Design the fixed friction plate of a brake on a lift screw. Distances run forward from its friction face.
- A friction ring, 44 to 62 mm in diameter, presses on that face with 154 N and drags it round with 1.45 N m.
- Four posts, 5.5 mm across, carry the plate at radius 36.5 mm, from 7.5°. M3 screws pass through them.
- Four M4 bolts with 9 mm washers lie behind the plate at the same radius, from 30°. They must come out with the plate in place.
- A hub 27.7 mm across its corners turns in the middle, with a boss 28 mm across from 2.8 mm forward. An M3 set screw in its side, centred at 6.8 mm, must be reachable from outside.
- The housing behind is 83 mm across; stay within 90 mm.
- Dry air, 200 a year.

A flat disc with notches suits laser cutting from S235 plate. It is then ground flat, because the friction ring needs a true face, and zinc plated with that face masked.

The thickness is 4.8 mm. The set screw's lower edge lies at 6.8 − 1.5 = 5.3 mm, so a key still reaches it over the plate. The M3 heads are countersunk to 6.8 mm, which keeps the front flush and centres the plate on its screws.

The 30 mm bore runs 1 mm clear of the turning boss. Four open notches, 11 mm wide, let bolts and washers out. Their inner ends stop at radius 31 mm, exactly the edge of the friction ring, so the ring is backed all round. The outside is 82 mm, just inside the housing's line.

CAD program (CadQuery, mm):

```python
"""Brake cover."""

from math import hypot
import cadquery as cq

CLEAR = {2: 2.2, 2.5: 2.7, 3: 3.4, 4: 4.5}
PLATE_D = 82
BRAKE_COVER_T = 4.8
PLATE_BORE = 30
BRAKE_R, BRAKE_COUNT, BOLT_ANGLE, SPACER_ANGLE = 36.5, 4, 30, 7.5
BOLT_NOTCH_W = 11
NOTCH_EDGE_R = 0.6
SINK_D = 6.8


def brake_plate(thickness, *notches):
    """A disc with open notches on the brake's bolt circle: (width, first angle) for each kind."""
    plate = cq.Workplane("XY").circle(PLATE_D / 2).extrude(thickness)
    for width, angle in notches:
        plate = plate.cut(
            cq.Workplane("XY")
            .polarArray(BRAKE_R + width / 2, angle, 360, BRAKE_COUNT)
            .slot2D(2 * width, width)
            .extrude(thickness)
        )
    return (
        plate.edges("|Z")
        .filter(lambda e: hypot(e.Center().x, e.Center().y) > PLATE_D / 2 - 0.01 and abs(e.Center().y) > 0.01)
        .fillet(NOTCH_EDGE_R)
        .faces(">Z")
        .workplane(origin=(0, 0, 0))
        .hole(PLATE_BORE)
    )


cover = (
    brake_plate(BRAKE_COVER_T, (BOLT_NOTCH_W, BOLT_ANGLE))
    .faces(">Z")
    .workplane(origin=(0, 0, 0))
    .polarArray(BRAKE_R, SPACER_ANGLE, 360, BRAKE_COUNT)
    .cskHole(CLEAR[3], SINK_D, 90)
)

result = cover
```
